A crank on a servo lifts a robot's forearm through a push rod 100 mm long between pins. The rod is made in two halves, because its ends lie in different planes. This is the half at the crank.

Count outward from the crank's face, and along the rod from the crank pin. The pin is a 3.94 mm brass sleeve, with a nut facing the crank 5.0 mm out. The other half lies on the crank's side of a plane 0.3 mm out. It is 8.5 mm wide and 4.5 mm thick, begins 46 mm along, and has 3.2 mm holes at 51 and 60 mm for M3 screws. The forearm's own bar crosses at 100 mm in your half's plane, so stop well short of it.

A stalled servo pushes or pulls with 67 N. 20 sets a year.

The half is a flat bar, 4.5 mm thick. Starting at the joining plane, it ends 4.8 mm out and leaves 0.2 mm of play under the nut. Its inner face lies straight on the other half, so the splice itself makes the step between the planes and neither half needs a bend.

The eye is reamed to 4 mm for the sleeve. Two 3.2 mm holes at 51 and 60 mm take the splice screws; two are needed, since one would let the rod fold. The bar stops at 64 mm, well before the forearm.

The step makes the load act off-centre, by 2.3 mm at the first screw. There 67 N bends the net section with 154 N·mm, about 9 MPa, and adds 3 MPa of direct stress. PLA carries that and is stiff. Printed flat, the bar has its layers along the load.

The model, in build123d:

```python
"""Lower push rod. x runs from the crank pin; z = 0 is the outer face, under the nut, and z rises toward the crank, to the joining plane."""

from build123d import *

DOWN = (Align.CENTER, Align.CENTER, Align.MAX)
M3_CLOSE = 3.2
LINK = 100
BAR_W = 8.5
BAR_T = 4.5
PIVOT_BORE = 4
SPLICE = (40, 49)
SPLICE_END = 4


def bore(d, depth, lead=0):
    Cylinder(d / 2, depth, align=DOWN, mode=Mode.SUBTRACT)
    if lead:
        Cone(d / 2, d / 2 + lead, lead, align=DOWN, mode=Mode.SUBTRACT)


start = -BAR_W / 2
end = LINK - SPLICE[0] + SPLICE_END
pivots = (0,)
holes = [LINK - x for x in SPLICE]
hole = M3_CLOSE

with BuildPart() as link:
    with BuildSketch(), Locations(((start + end) / 2, 0)):
        SlotOverall(end - start, BAR_W)
    extrude(amount=BAR_T)
    with Locations(*[(x, 0, BAR_T) for x in pivots]):
        bore(PIVOT_BORE, BAR_T, 0.3)
    for x in holes:
        with Locations((x, 0, BAR_T)):
            bore(hole, BAR_T)

result = link.part
```
